A small robot's wheel must not hang on its gearmotor's shaft. This piece carries the wheel on two bearings and takes torque from the motor: 0.025 N m running, 0.13 N m stalled.

Distances are from the motor's front face, outward.

- Motor: 3 mm D-shaft, 2.5 mm over the flat, 10 mm long; a 4 mm pilot, 0.7 mm high.
- Bearings: bore 5 mm, inner rings 6.2 mm across, one from 1.9 to 4.4 mm, one from 11 to 15 mm. The housing between them has an 8.8 mm bore; inside the first bearing it narrows to 7.1 mm.
- Hub: from 15.2 to 23.4 mm, bore 5.0 mm, with a flat (4.4 mm over it) from 17.6 mm outward. The hub is a print and is not exact.

A pupil may push the wheel sideways with 20 N at 19 mm radius. We need 400 a year.

The side push bends the axle with 20 x 19 = 380 N mm just outside the outer bearing. The section there is round, 4.8 mm, so the stress is 380/10.9 = 35 MPa. An upright filament print would carry that across its layers. Nylon powder printing in PA12 avoids the weak layers and makes the blind D-bore in the same step.

The D-bore is 3.1 mm and grips 7.8 mm of the motor's flat. It ends at 10.5 mm, so the outer journal and the stub are solid.

Powder prints scatter too much for press fits. The journals are therefore 4.9 mm, and glue fills the gap to the bearings. A 7.6 mm collar between them tapers to 6.2 mm at its ends, so it touches the inner rings only.

The stub leaves 0.2 mm in the hub for epoxy. A groove 0.3 mm deep keys the glue, and a flat takes the drive. Flat and groove both lie inside the hub, away from the highest bending.

The model, in CadQuery:

```python
"""Axle. z = 0 on the motor's face. Each bearing slides on up to the collar, and is glued there"""

import cadquery as cq

LEAD_IN = 0.4
WHEEL_Y = 53.6  # outer face
MOTOR_Y = 27  # front face
SHAFT_D, SHAFT_FLAT, SHAFT_L = 3, 2.5, 10
JOURNAL_D = 5
SMALL_BEARING, LARGE_BEARING = (JOURNAL_D, 8, 2.5), (JOURNAL_D, 10, 4)
INNER_RING_D = 6.2
HOUSING_L = 15
SMALL_SEAT = 1.9
COLLAR_START, LARGE_SEAT = SMALL_SEAT + SMALL_BEARING[2], HOUSING_L - LARGE_BEARING[2]
AXLE_START, FLAT_START = 1.4, 2.2  # from the motor's face
AXLE_BORE, AXLE_COLLAR = SHAFT_D + 0.1, 7.6
JOURNAL_GAP = 0.1  # on the diameter: glue fills it, and with it the scatter of the print
STUB_D, STUB_FLAT = 4.8, 4.2
KEY_GROOVE = (0.3, 1.2, 2.4)  # deep, wide, from the stub's end
STUB_START, STUB_ROUND = HOUSING_L + 0.3, 2  # its flat begins well inside the hub
AXLE_LEAD = (0.2, 0.4)  # deep, long
HUB_STOP = 3.2
AXLE_END = WHEEL_Y - MOTOR_Y - HUB_STOP


def spin(*corners):
    """Revolves an outline (radius, z) about Z."""
    return cq.Workplane("XZ").polyline(corners).close().revolve(360, (0, 0), (0, 1))


def d_section(d, over_flat):
    return cq.Sketch().circle(d / 2).push([(0, over_flat)]).rect(d, d, mode="s").reset()


def key_groove(radius):
    """Round the stub, to key the epoxy that holds the wheel on"""
    deep, wide, from_end = KEY_GROOVE
    start, end = AXLE_END - from_end - wide / 2, AXLE_END - from_end + wide / 2
    return (radius, start), (radius - deep, start + deep), (radius - deep, end - deep), (radius, end)


shoulder, collar, journal, stub = INNER_RING_D / 2, AXLE_COLLAR / 2, (JOURNAL_D - JOURNAL_GAP) / 2, STUB_D / 2
deep, long = AXLE_LEAD
axle = spin((0, AXLE_START), (journal - deep / 2, AXLE_START), (journal, AXLE_START + long), (journal, COLLAR_START), (shoulder, COLLAR_START), (collar, COLLAR_START + collar - shoulder),
            (collar, LARGE_SEAT - collar + shoulder), (shoulder, LARGE_SEAT), (journal, LARGE_SEAT), (journal, STUB_START - long), (stub, STUB_START),
            *key_groove(stub), (stub, AXLE_END), (0, AXLE_END))
# the flat that drives the hub
flat = cq.Workplane(origin=(0, STUB_FLAT - stub, STUB_START + STUB_ROUND)).box(STUB_D, STUB_D, AXLE_END, centered=(True, False, False))
axle = axle.cut(flat).faces(">Z").edges().chamfer(LEAD_IN)
# bore for the N20's 3 mm D-shaft, on 7.8 mm of its flat
bore = cq.Workplane().placeSketch(d_section(AXLE_BORE, SHAFT_FLAT + AXLE_BORE - SHAFT_D)).extrude(SHAFT_L + 0.5)
lead = spin((0, 0), (AXLE_BORE / 2 + deep / 2, AXLE_START), (AXLE_BORE / 2, AXLE_START + long), (0, FLAT_START + AXLE_BORE / 2 - 1))

result = axle.cut(bore).cut(lead)
```
